This is half of the removable end of a split current transformer's case. Two identical halves meet on the mid-plane. Datum: window centre, mid-plane; mm.

The yoke covers y = -60 to -92 and x = ±72. It holds a loose U-shaped core, legs towards the window, 124 wide and 22 high, up to 18.9 thick, whose back lies at y = -83 when closed. Its legs and back are 12 deep, with corners of radius 5 inside and 17 outside. Opened, the core must move 2 towards the window and stay captive. Two bowed springs, 41 long and 18 wide, push on its back at x = ±21.8 with 20 N each.

Tongues of the fixed case enter at x = ±49.4 to ±69.7, up to 14.4 from the mid-plane, with a thin lap from ±46.8 reaching y = -64.5. The core must not touch the laps. Two 4 mm pins pass at (±63.5, -76.5), with up to 160 N on one wall's hole, whose outer 0.2 may face thread.

An M4 clamp nut sits at (0, -68), axis 21.4 from the mid-plane, thrust 250 N outwards. V-0, 720 V. We need 40,000 a year.

The shell is moulded in PC V0 with 2 mm walls. A lip on one side of the rim and a rebate on the other let one tool make both halves, which are then welded.

Four ribs guide the core 9.7 from the mid-plane, so the thickest core keeps 0.25 a side. The ribs continue behind the window wall as lips, and these stop the core after its 2 mm of travel. Two short guides inside the core's legs keep it off the laps. Three fences, 43.6 apart, keep the springs in place.

The mouths leave 0.2 beside tongues and laps and flare by 3°. At the pins, 160 N on 4 x 1.8 mm of wall is 22 MPa, which polycarbonate carries.

The clamp boss has a keyed nut pocket with gussets behind it. Two of the ribs run under its flanks. Its screw arches open through the floor, so the tool has no slides.

CAD program (build123d, mm):

```python
"""Yoke shell."""

from math import radians, tan
from build123d import *

WINDOW_X, WINDOW_Y = 40, 60  # from the window's middle; it takes bars to 100 x 10
LEG, LIMB, YOKE = 32, 27, 32
SIDE, TOP, BOTTOM = WINDOW_X + LEG, WINDOW_Y + LIMB, -WINDOW_Y - YOKE
HALF = 17
CORNER_R = 6
EDGE_R = 0.8
WALL, ROOT_R = 2, 0.5
BORDER_H, BORDER_OUT, BORDER_IN = 0.4, 2, 3
FACE = HALF - BORDER_H
FLOOR = FACE - WALL
DRAFT, RIB_DRAFT, SHUT_OFF = 1, 0.5, 3
SNUG, FIT, PLAY = 0.1, 0.2, 0.3
STEP_W, STEP_H, STEP_PLAY = 1, 1.2, 0.1  # stepped weld seam
DIRECTOR_W, DIRECTOR_H, DIRECTOR_FLANK = 0.5, 0.3, 35  # energy director on the lip; it melts into the other shell
P_FRAME = (11, 7.5)
FRAME_INSET = 6.5
FRAME_W = 1
FRAME_H = 0.3
BOSS_W = 12.6
BOSS_D = 8.6
BOSS_H = 9
BOSS_BACK = 8
POCKET_W, POCKET_D, POCKET_FLOOR = 7.1, 3.3, 0.7
ARCH_W, CLAMP_AXIS = 4.4, 4.8
GUSSET_T = 2.2
END_GUSSET = 6.3
CORE_T = 12
CORE_W = 18
CORE_R = 5
LEG_X = WINDOW_X + LEG / 2
CORE_TOP = 64
CORE_BOTTOM = -71
CORE_FLOAT = 2  # how far closing pushes the closing core back
CORE_COAT = 0.2  # epoxy on the closing core, but for its ground faces, insulates it from the pins
RIB_T, RIB_TIP, CRADLE = 1.3, 6.2, CORE_W / 2 + CORE_COAT + PLAY
CORE_RUN = CRADLE + FIT  # the widest closing core, coated, still floats between the yoke's ribs
LIP_TIP, LIP_LEAD, GUIDE_T = 1.5, 1, 1.5
BOSS_RIB_X = (BOSS_W - RIB_T) / 2  # under the flanks of an end boss
YOKE_RIB_XS = (BOSS_RIB_X, 32)
PIN_X = 63.5
PIN_Y = -76.5
PIN_HOLE = 4.3
TONGUE_W = 20.3
TONGUE_X = SIDE - WALL - PLAY - TONGUE_W / 2
LAP_X = 46.8
LAP_L = 4.5
GUIDE_Y = -WINDOW_Y - LAP_L - SNUG - GUIDE_T / 2
LEAF_X = 21.8
FENCE_L = 5
BOTH = (-1, 1)
ON_BASE = (Align.CENTER, Align.MIN)


def arch(width, axis):
    """A round-topped opening on y = 0, flared to leave its mould."""
    foot = width / 2 + axis * tan(radians(SHUT_OFF))
    with BuildSketch() as opening:
        with BuildLine():
            Polyline((-width / 2, axis), (-foot, 0), (foot, 0), (width / 2, axis))
            CenterArc((0, axis), width / 2, 0, 180)
        make_face()
    return opening.sketch


def core_ring(grow=0):
    width, height = 2 * LEG_X - CORE_T, CORE_TOP - CORE_BOTTOM
    with BuildSketch() as ring:
        with Locations((0, CORE_BOTTOM + height / 2)):
            for out, mode in ((CORE_T + grow, Mode.ADD), (-grow, Mode.SUBTRACT)):
                RectangleRounded(width + 2 * out, height + 2 * out, CORE_R + out, mode=mode)
    return ring.sketch


def yoke_outline(inset=0):
    with BuildSketch() as outline:
        with Locations((0, BOTTOM + inset)):
            Rectangle(2 * (SIDE - inset), YOKE - 2 * inset, align=ON_BASE)
        fillet(outline.vertices().group_by(Axis.Y)[0], CORNER_R - inset)
    return outline.sketch


YOKE_BOSS, LIMB_BOSS = [Location((0, s * (WINDOW_Y + BOSS_BACK), FACE), 90 * s) for s in BOTH]
PINS = [(s * PIN_X, PIN_Y) for s in BOTH]


def boss(gusset):
    height = BOSS_H + BORDER_H
    lean = height * tan(radians(SHUT_OFF))
    with BuildPart() as block:
        with BuildSketch():
            with Locations([(gusset / 2, s * (BOSS_W - GUSSET_T) / 2) for s in BOTH]):
                Rectangle(gusset + WALL, GUSSET_T)
        extrude(amount=height, taper=SHUT_OFF)
        with BuildSketch(Plane.XZ):
            Polygon((0, 0), (gusset, 0), (BOSS_D / 2 - lean, height), (0, height), align=None)
        extrude(amount=BOSS_W, both=True, mode=Mode.INTERSECT)
        with BuildSketch():
            Rectangle(BOSS_D, BOSS_W)
        extrude(amount=height, taper=SHUT_OFF)
        with BuildPart(mode=Mode.SUBTRACT):  # the pocket ends in a vee
            with BuildSketch(Plane.XY.offset(POCKET_FLOOR)):
                Rectangle(POCKET_D, POCKET_W)
            extrude(amount=height, taper=-RIB_DRAFT)
            with BuildSketch(Plane.YZ):
                with Locations((0, POCKET_FLOOR + height)):
                    RegularPolygon(height, 6, rotation=90)
            extrude(amount=BOSS_D, both=True, mode=Mode.INTERSECT)
    return block.part


def boss_arches():
    """The screw's way through a boss: open into the case on each side of the nut's seat."""
    crown = CLAMP_AXIS + ARCH_W / 2 + FIT
    with BuildPart() as way:
        extrude(Plane.YZ * Pos(0, -WALL) * arch(ARCH_W, CLAMP_AXIS + WALL), BOSS_D / 2, both=True)
        with BuildSketch(Plane.XY.offset(crown)):
            Rectangle(POCKET_D, BOSS_W)
        extrude(amount=-crown - WALL, taper=SHUT_OFF, mode=Mode.SUBTRACT)
    return way.part


def frames(places, size):
    with BuildPart() as relief:
        with BuildSketch(Plane.XY.offset(FACE)):
            with Locations(places):
                RectangleRounded(*size, FRAME_W / 2)
                Rectangle(*(side - 2 * FRAME_W for side in size), mode=Mode.SUBTRACT)
        extrude(amount=FRAME_H)
    return relief.part


def case_half(outline):
    """A solid half case with its raised borders."""
    with BuildPart() as half:
        extrude(outline(), HALF, taper=DRAFT)
        fillet(half.edges().group_by(Axis.Z)[-1], EDGE_R)
        with BuildSketch(Plane.XY.offset(FACE)):
            with Locations((0, (TOP + BOTTOM) / 2)):
                RectangleRounded(2 * (SIDE - BORDER_OUT), TOP - BOTTOM - 2 * BORDER_OUT, CORNER_R - BORDER_OUT)
            RectangleRounded(2 * (WINDOW_X + BORDER_IN), 2 * (WINDOW_Y + BORDER_IN), WALL, mode=Mode.SUBTRACT)
        extrude(amount=BORDER_H, mode=Mode.SUBTRACT)
    return half.part


def half_rim(outline, side, outer, inner):
    """The band between two insets of an outline, on the left (-1) or the right (1)."""
    with BuildSketch() as band:
        add(outline(outer))
        add(outline(inner), mode=Mode.SUBTRACT)
        with Locations((side * SIDE + PLAY, 0)):
            Rectangle(2 * SIDE, 4 * TOP, mode=Mode.INTERSECT)
    return band.sketch


def director(root, depth):
    """An energy director that hangs from depth below the seam."""
    return mirror(extrude(root, DIRECTOR_H, taper=DIRECTOR_FLANK, mode=Mode.PRIVATE), Plane.XY.offset(-depth / 2), mode=Mode.PRIVATE)


def hollowed(form, outline, bosses):
    """Cores a half case out; its rim has a lip on the right and a rebate on the left."""
    with BuildPart() as shell:
        add(form)
        with BuildPart(mode=Mode.SUBTRACT) as room:
            extrude(outline(WALL), FLOOR, taper=DRAFT)
            fillet(room.edges().group_by(Axis.Z)[-1], ROOT_R)
        extrude(half_rim(outline, -1, STEP_W - STEP_PLAY, WALL + PLAY), STEP_H, mode=Mode.SUBTRACT)
        extrude(half_rim(outline, 1, STEP_W, WALL), -STEP_H)
        add(director(half_rim(outline, 1, (STEP_W + WALL - DIRECTOR_W) / 2, (STEP_W + WALL + DIRECTOR_W) / 2), STEP_H))
        arches = boss_arches()
        with Locations(bosses):
            add(arches, mode=Mode.SUBTRACT)
        with BuildSketch():
            with Locations(PINS):
                Circle(PIN_HOLE / 2 + FACE * tan(radians(RIB_DRAFT)))
        extrude(amount=HALF, taper=RIB_DRAFT, mode=Mode.SUBTRACT)
    return shell.part


def ribs(places, length, width, tip=RIB_TIP, root=FLOOR):
    """Ribs that rise from a shell's floor and stop short of the seam."""
    with BuildPart() as row:
        with BuildSketch(Plane.XY.offset(root)):
            with Locations(places):
                Rectangle(length, width)
        extrude(amount=tip - root, taper=RIB_DRAFT)
    return row.part


def yoke_form():
    with BuildPart() as form:
        add(case_half(yoke_outline))
        add(YOKE_BOSS * boss(END_GUSSET))
        add(frames([(0, BOTTOM + FRAME_INSET)], P_FRAME))
    return form.part


def yoke_mouths():
    """The openings that guide the tongues and laps."""
    with BuildPart() as mouths:
        with BuildSketch() as plan:
            with Locations((0, -WINDOW_Y)):
                Rectangle(2 * (TONGUE_X + FIT) + TONGUE_W, 4 * WALL)
                Rectangle(2 * (LAP_X - FIT), 4 * WALL, mode=Mode.SUBTRACT)
        extrude(amount=FLOOR, taper=SHUT_OFF)
        extrude(plan.sketch, -STEP_H - DIRECTOR_H)
    return mouths.part


with BuildPart() as shell:
    add(hollowed(yoke_form(), yoke_outline, [YOKE_BOSS]))
    add(yoke_mouths(), mode=Mode.SUBTRACT)
    rib_xs = [s * x for s in BOTH for x in YOKE_RIB_XS]
    add(ribs([(x, BOTTOM + YOKE / 2) for x in rib_xs], RIB_T, YOKE - WALL, LIP_TIP))
    lips = CORE_BOTTOM + CORE_FLOAT + CORE_W / 2 * tan(radians(DRAFT))
    with BuildSketch():  # the core's run, which ends at lips
        add(yoke_outline(WALL))
        with Locations((0, lips)):
            Rectangle(2 * SIDE, YOKE, align=ON_BASE, mode=Mode.SUBTRACT)
    extrude(amount=CORE_RUN, taper=DRAFT, mode=Mode.SUBTRACT)
    with BuildSketch(Plane.YZ):  # the lips' lead-in
        with Locations((lips, LIP_TIP)):
            RegularPolygon(LIP_LEAD, 4)
    extrude(amount=WINDOW_X, both=True, mode=Mode.SUBTRACT)
    with BuildPart():  # guides between the core's legs keep it clear of the laps
        add(ribs([(s * (YOKE_RIB_XS[1] + LEG_X) / 2, GUIDE_Y) for s in BOTH], LEG_X - YOKE_RIB_XS[1], GUIDE_T))
        extrude(Pos(0, CORE_FLOAT) * core_ring(CORE_COAT + FIT), HALF, mode=Mode.SUBTRACT)
    add(ribs([(2 * n * LEAF_X, BOTTOM + (WALL + FENCE_L) / 2) for n in (-1, 0, 1)], RIB_T, FENCE_L))  # fences for the leaves

result = shell.part
```
